Six pivots in a plug-in feeder unit are to share one pin: two for the tilting breaker module, two for its links, one for a door pawl and one for a padlock hasp. Each pin stands in a 5 mm hole in 2 mm steel sheet and carries a swinging plate with a 7 mm hole, which is 2 mm thick and 0.9 mm off the sheet at the module, 2.5 mm thick and 0.3 or 0.5 mm off at links and pawl, and 2.5 mm thick with a 0.5 mm wave washer at the hasp. The worst load is about 720 N across a module pivot, where a bracket's edge passes 7 mm from the axis; behind the hasp's sheet there is only a 9 mm hole, 2 mm deep. A wall stands 5 mm off one link's sheet; all turn greased in dry air, 18,000 a year.

One shoulder rivet can serve all six places, because the plates and their gaps add up to between 2.8 and 3.1 mm. A shoulder 3.2 mm long and 6.8 mm in diameter leaves each of them free to turn.

At 18,000 a year the rivet is cold headed from C10C wire, which also stays soft enough for its tail to be staked. Zinc protects it.

The 5 mm tail is the weakest section. At the module the plate's middle is 1.9 mm from the sheet, so 720 N x 1.9 mm bends the tail to about 110 MPa. The shoulder's step stops the rivet against the sheet, so staking cannot pinch the moving plate.

The 11 mm head overlaps the hole by 2 mm, and passes the bracket's edge by 1.5 mm and the wall by 0.5 mm. The staked end, 7 mm across and 1.2 mm high, fits inside the 9 mm hole behind the hasp.

The part in build123d (millimetres):

```python
"""Hinge rivet."""

from build123d import *

def minus(p, q):
    return (p[0] - q[0], p[1] - q[1], *p[2:])


SHEET = 2
PIVOT = 6.8
TAIL = 5
SHOULDER = 3
UPSET, UPSET_D = 1.2, 7                                 # the head that staking leaves on a tail


def outline(*points, origin=(0, 0)):
    """A polygon; a third number rounds that corner."""
    points = [minus(p, origin) for p in points]
    if sum(p[0] * q[1] - p[1] * q[0] for p, q in zip(points, points[1:] + points[:1])) < 0:
        points.reverse()
    with BuildSketch() as s:
        Polygon(*[p[:2] for p in points], align=None)
        for p in points:
            if len(p) > 2:
                fillet(s.vertices().sort_by_distance((p[0], p[1], 0))[0], p[2])
    return s.sketch


def spun(*profile):
    """Revolves a profile of (radius, z) about z."""
    revolve(Plane.XZ * outline(*profile), Axis.Z)


def stepped(start, *steps, bore=0):
    """A turned piece along z: each step is (diameter, where it ends)."""
    profile, z = [(bore / 2, start)], start
    for d, end in steps:
        profile += [(d / 2, z), (d / 2, end)]
        z = end
    spun(*profile, (bore / 2, z))


def shoulder_rivet(grip):
    stepped(-grip - UPSET, (UPSET_D, -grip), (TAIL, 0), (PIVOT, SHOULDER + 0.2), (11, SHOULDER + 1.5))


with BuildPart() as p:
    shoulder_rivet(SHEET)

result = p.part
```
